People open a sweeper's side doors by a long grab bar, one on each door, 400 a year. It mounts on a 4 mm plastic skin that bulges outward with a 14 m radius along the bar. Two M6 screws come from behind, 530 mm apart, and reach 6 mm into the bar. Between them is a hand recess, whose edges lie about 41 mm from the rear screw and 28 mm from the front one. The bar should run on about 100 mm past the rear screw. It may stand no more than 20 mm off the skin, so that it can't catch on walls. Design for a 200 N pull at mid span, outdoors, with bare or gloved hands.

Over a 530 mm span with little depth allowed, stiffness decides. A solid aluminium bar, 44 × 15.9 mm, bends under 1 mm at 200 N and sees about 17 MPa. Milling from flat bar takes two set-ups and no special tool, which suits 400 a year.

It is 656 mm long with full round ends, and the outer edge has a 10 mm radius for the hand. The back edge, which the fingers hook round and pull on, could cut a bare hand if it were square. It has a 2 mm radius all round, which leaves 3.9 mm of flat on the sides. The screws sit off centre, at 225 and 305 mm from the middle, so the bar runs on 103 mm at the rear and only 23 mm at the front.

The skin's bulge would touch the flat back beside the recess and rock the bar. At 41 mm from the rear screw it rises 41 × 489 / 28000 = 0.7 mm. Two 16 mm pads, 0.65 mm high, carry the bar instead; their inner edges rest on the bulge another 0.15 mm up, so the back just clears it. The M6 threads start in the pads, are 9 mm deep and stay blind, so the front is unbroken.

The part in FreeCAD (millimetres):

```python
"""Door bar."""

import math
import FreeCAD as App
import Part
from FreeCAD import Vector

T16 = 15.88
PITCH = {3: 0.5, 4: 0.7, 5: 0.8, 6: 1, 8: 1.25, 10: 1.5}
BAR_SIZE = (656, 44)
BAR_SCREWS = (-225, 305)
BAR_EDGE = 10
BAR_BACK_EDGE = 2  # the fingers hook round it
BAR_PAD = 0.65
BAR_PAD_D = 16
BAR_THREAD = 9


def slot(length, width):
    """A face with round ends, centred on the origin."""
    r = width / 2
    c = length / 2 - r
    return Part.Face(Part.Wire([
        Part.LineSegment(Vector(-c, -r, 0), Vector(c, -r, 0)).toShape(),
        Part.Arc(Vector(c, -r, 0), Vector(c + r, 0, 0), Vector(c, r, 0)).toShape(),
        Part.LineSegment(Vector(c, r, 0), Vector(-c, r, 0)).toShape(),
        Part.Arc(Vector(-c, r, 0), Vector(-c - r, 0, 0), Vector(-c, -r, 0)).toShape(),
    ]))


def tapped(d, z, depth, x, y):
    """Blind tapped hole from the face at z; depth is negative downward. The tap drill runs three pitches on."""
    sign, core = math.copysign(1, depth), d - PITCH[d]
    floor = z + depth + sign * 3 * PITCH[d]
    axis = Vector(0, 0, sign)
    thread = Part.makeCylinder(d / 2, abs(depth), Vector(x, y, z), axis)
    drill = Part.makeCylinder(core / 2, abs(floor - z), Vector(x, y, z), axis)
    tip = Part.makeCone(core / 2, 0, 0.3 * core, Vector(x, y, floor), axis)
    return thread.multiFuse([drill, tip])


part = slot(*BAR_SIZE).extrude(Vector(0, 0, T16))
part = part.makeFillet(BAR_EDGE, [e for e in part.Edges if e.BoundBox.ZMin > T16 - 0.01])
part = part.makeFillet(BAR_BACK_EDGE, [e for e in part.Edges if e.BoundBox.ZMax < 0.01])
pads = [Part.makeCylinder(BAR_PAD_D / 2, BAR_PAD, Vector(u, 0, -BAR_PAD)) for u in BAR_SCREWS]
part = part.multiFuse(pads).removeSplitter()
for u in BAR_SCREWS:
    part = part.cut(tapped(6, -BAR_PAD, BAR_THREAD, u, 0))

result = part
Part.show(result)
```
